We want the robot's inertial sensor outside the crowded body, away from the motor currents, in a small housing under the nose.

Take the middle of the mounting face as origin, with y to the rear.
- **Nose:** a flat plastic underside, 84 mm above the ground. It has pilot holes for 2.9 mm tapping screws at x = ±25, y = 0. The sensor's lead comes down through a 9 mm hole at y = -8.
- **Sensor board:** 26 × 24 mm and 1.6 mm thick, with parts up to 3 mm high on top. It takes 2.2 mm tapping screws at x = ±10, and should lie level and firm.

The robot climbs 20 mm kerbs, so stay at least 60 mm above the ground. Expect splashes, and some damp inside. The load is next to nothing. Ten are needed each year.

The board needs little height, so the pod stays shallow: 62 × 35 mm and 12 mm deep. Its bottom is then 72 mm above the ground, clear of the limit.

It is a PETG tray, printed on its bottom with the open side up. The nose itself is the lid, so there is no second piece. The pocket is 40 × 30 mm and 10 mm deep. Two bosses lift the board 4 mm off the bottom, out of any water, and its tallest part still ends 1.4 mm below the nose.

The ends beside the pocket are solid, 11 mm thick, and carry the fixing screws. Their heads are sunk 6 mm from below, so nothing catches on a kerb. A 3 mm weep hole drains the pocket. The lower edge is chamfered by 1.2 mm, and a fine groove marks the front face.

CAD program (CadQuery, mm):

```python
"""Sensor pod. The origin is the middle of its bottom, 12 below the mounting face; z points up and y to the rear."""

import cadquery as cq

lower_z0 = 84
pod_size = (62, 35)
pod_z0 = 72
pod_screw_x = 25
imu_holes = [(-10, 0), (10, 0)]
clearance_d = {2.2: 2.6, 2.9: 3.4, 3: 3.4, 4: 4.5, 5: 5.5}
pilot_d = {2.2: 1.75, 2.9: 2.3}
SIDES = (1, -1)

w, l = pod_size
height = lower_z0 - pod_z0
screws = [(s * pod_screw_x, 0) for s in SIDES]
floor = cq.Workplane("XY", origin=(0, 0, 2))

pod = (
    cq.Workplane("XY")
    .box(w, l, height, centered=(True, True, False))
    .edges("|Z")
    .fillet(2)
    .faces("<Z")
    .chamfer(1.2)
)
pod = pod.cut(floor.rect(2 * pod_screw_x - 10, l - 5).extrude(height - 2))
pod = pod.union(floor.pushPoints(imu_holes).circle(5.5 / 2).extrude(4))

pod = (
    pod.faces("<Z")
    .workplane(origin=(0, 0, 0))
    .pushPoints(imu_holes)
    .hole(pilot_d[2.2], 6)
)
pod = (
    pod.faces("<Z")
    .workplane(origin=(0, 0, 0))
    .pushPoints(screws)
    .cboreHole(clearance_d[2.9], 6.4, 6 + 3 - height * 0.75)
    if False
    else pod.faces("<Z")
    .workplane(origin=(0, 0, 0))
    .pushPoints(screws)
    .cboreHole(clearance_d[2.9], 6.4, height * 0.25 + 3)
)
pod = pod.cut(cq.Workplane("XY").center(0, 8).circle(3 / 2).extrude(2))  # weep hole
pod = pod.cut(
    cq.Workplane("XY")
    .box(9.6 - 8.4, 1, height, centered=False)
    .translate((8.4, -l / 2, 0))
)

result = pod
```
